A power box plugs into a busway by a push and a quarter turn. Before any pole connects, this part must join the box's earth to the busway's bare underside.

Datum: the box's top face, and the turning axis. Directions are those of the fitted box.

- The busway's underside is 2.6 mm above the face when the box is pushed up, and 2.9 mm when it hangs. It is 110 mm wide, with a 47 mm slot along its middle.
- Contact on both sides of the slot, from the push to the end of the turn, with at least 40 N each when hanging.
- The head's neck, 36 x 18 mm, passes through, its long side along the busway. So do two 3.8 mm dowels at ±28 mm along the busway and two M5 screws at ±18 mm across it.
- A collar clamps the part from above. On one diagonal its corners are round, 23.25 mm in radius; on the other they are square. Seen from above, the round diagonal lies 45 degrees anticlockwise from the busway, and the box turns clockwise to lock.
- On the square diagonal, 40 mm out, an M5 earth screw with a 1.2 mm high head holds it.
- 20,000 a year, indoors.

It must be spring and conductor at once: phosphor bronze C510 in spring temper, 1 mm thick, stamped and tinned.

Two leaves point along the diagonal where the collar is round, so they are free to bend from 24 mm out. At 45 degrees to the busway, their contacts lie 34 mm from the slot's middle both before and after the turn, and farther out in between. They never drop into the slot.

The leaves rise at 6 degrees. Their dimples stand 4.4 mm above the face, so they touch 1.8 mm before the push ends, and hanging presses them down 1.5 mm. With a working width of about 20 mm, a leaf gives 3 × 110,000 × (20/12) / 25³ = 35 N/mm, or 52 N. The root sees 52 × 25 / (24/6) = 325 MPa, well within this temper.

Two dimples on each leaf wipe through the oxide in the turn. An arm reaches out to the earth screw; the screw's head stays below the busway.

The part in FreeCAD (millimetres):

```python
"""Ground plate. Its two leaves are drawn free: their dimples meet the lips before the turn, and wipe through the oxide in it.

The collar clamps their roots. With the unit hanging on its hooks, each is pressed down 1.5 mm, with 52 N"""

import FreeCAD as App
import Part
from FreeCAD import Vector
from math import cos, radians, sin, tan

GROUND_T, GROUND_R, GROUND_TURN, GROUND_W, GROUND_H, GROUND_ARM = 1, 2, 45, 58, 44, 24
EARTH_OFF = 40
STUD_HOLE = 5.5
LEAF_W, LEAF_END, LEAF_ROOT, LEAF_L, LEAF_TIP, LEAF_ANGLE, LEAF_RELIEF = 24, 10.5, 24, 25, 3.5, 6, 2
DIMPLE_D, DIMPLE_H, DIMPLE_PITCH = 2, 0.8, 5.5
MOUNT_Z = 18
DOWEL_X = 28
DOWEL_HOLE = 4
NECK_W = 36
NECK_H = 18
NECK_PLAY = 0.4


def mirrored(half):
    """An outline that is symmetric about its second axis."""
    return half + [(-u, v, r) for u, v, r in half[::-1]]


MOUNTS, DOWELS = [(0, w * MOUNT_Z) for w in (-1, 1)], [(u * DOWEL_X, 0) for u in (-1, 1)]
NECK_WINDOW, NECK_WINDOW_R = (NECK_W + 2 * NECK_PLAY, NECK_H + 2 * NECK_PLAY), 2.5


def ground_outline(tip):
    """The ground plate with its leaves cut off at x = tip, and its arm for the earth screw."""
    w, h, arm, leaf = GROUND_W / 2, GROUND_H / 2, GROUND_ARM / 2, LEAF_W / 2
    back, far = LEAF_ROOT - LEAF_RELIEF, leaf + LEAF_RELIEF
    quarter = [(tip, LEAF_END / 2, 2), (LEAF_ROOT + 1, leaf, 3), (back, leaf, 0.9), (back, far, 0.9), (w, far, 1), (w, h, 3)]
    return mirrored([(arm, -EARTH_OFF + arm / 2, 4), *[(u, -v, r) for u, v, r in quarter[::-1]], *quarter,
                     (arm, EARTH_OFF - arm / 2, 4), (arm, EARTH_OFF + arm / 2 + 2, 4)])


mid, long = GROUND_T / 2, LEAF_L + LEAF_TIP
leaf = App.Placement(Vector(LEAF_ROOT, 0, mid), App.Rotation(Vector(0, 1, 0), -LEAF_ANGLE))


def on_leaf(along, up):
    """A point given along the leaf from its root, and up from its middle."""
    return leaf.multVec(Vector(along, 0, up))


tip = on_leaf(long, 0).x

# The outline, as a prism with rounded corners
corners = ground_outline(tip)
points = [Vector(u, v, 0) for u, v, _ in corners]
blank = Part.Face(Part.makePolygon(points + points[:1])).extrude(Vector(0, 0, LEAF_L))
for u, v, r in corners:
    middle = Vector(u, v, LEAF_L / 2)
    edge = min(blank.Edges, key=lambda e: e.CenterOfMass.distanceToPoint(middle))
    blank = blank.makeFillet(r, [edge])

# The bent strip for the leaves, which parts from the flat sheet in the middle of the reliefs
strip_w = LEAF_W + LEAF_RELIEF
half_angle = radians(LEAF_ANGLE / 2)
bend = (GROUND_R + mid) * tan(half_angle)
root, root_top = Vector(LEAF_ROOT - bend, 0, 0), Vector(LEAF_ROOT - bend, 0, GROUND_T)
centre = Vector(LEAF_ROOT - bend, 0, GROUND_T + GROUND_R)
halfway = Vector(sin(half_angle), 0, -cos(half_angle))
flat = Part.makePolygon([root_top, Vector(0, 0, GROUND_T), Vector(0, 0, 0), root])
outer = Part.Arc(root, centre + halfway * (GROUND_R + GROUND_T), on_leaf(bend, -mid)).toShape()
free = Part.makePolygon([on_leaf(bend, -mid), on_leaf(long, -mid), on_leaf(long, mid), on_leaf(bend, mid)])
inner = Part.Arc(on_leaf(bend, mid), centre + halfway * GROUND_R, root_top).toShape()
profile = Part.Face(Part.Wire([*flat.Edges, outer, *free.Edges, inner]))
profile.translate(Vector(0, -strip_w / 2, 0))
strip = profile.extrude(Vector(0, strip_w, 0))
strip = strip.fuse(strip.mirror(Vector(0, 0, 0), Vector(1, 0, 0))).removeSplitter()

sheet = Part.makeBox(2 * tip, 3 * EARTH_OFF, GROUND_T, Vector(-tip, -1.5 * EARTH_OFF, 0))
sheet = sheet.cut(Part.makeBox(3 * tip, strip_w, GROUND_T, Vector(-1.5 * tip, -strip_w / 2, 0)))
sheet = sheet.fuse(strip).removeSplitter()
plate = sheet.common(blank)

# The neck's window and the holes
window_w, window_h = NECK_WINDOW
window = Part.makeBox(window_w, window_h, GROUND_T, Vector(-window_w / 2, -window_h / 2, 0))
window = window.makeFillet(NECK_WINDOW_R, [e for e in window.Edges if e.BoundBox.ZLength > GROUND_T / 2])
holes = [Part.makeCylinder(DOWEL_HOLE / 2, GROUND_T, Vector(x, y, 0)) for x, y in DOWELS]
holes += [Part.makeCylinder(STUD_HOLE / 2, GROUND_T, Vector(x, y, 0)) for x, y in MOUNTS]
openings = window.multiFuse(holes)
openings.rotate(Vector(0, 0, 0), Vector(0, 0, 1), -GROUND_TURN)
earth = Part.makeCylinder(STUD_HOLE / 2, GROUND_T, Vector(0, EARTH_OFF, 0))
plate = plate.cut(openings).cut(earth)

# The dimples, raised on top and hollow below
dimple = Part.makeCone(DIMPLE_D / 2 + DIMPLE_H, DIMPLE_D / 2, DIMPLE_H)
for turn in (0, 180):
    side = App.Placement(Vector(0, 0, 0), App.Rotation(Vector(0, 0, 1), turn)) * leaf
    for v in (-1, 1):
        dimple.Placement = side * App.Placement(Vector(LEAF_L, v * DIMPLE_PITCH / 2, mid), App.Rotation())
        plate = plate.fuse(dimple)
        dimple.Placement = side * App.Placement(Vector(LEAF_L, v * DIMPLE_PITCH / 2, -mid), App.Rotation())
        plate = plate.cut(dimple)

result = plate.removeSplitter()
Part.show(result)
```
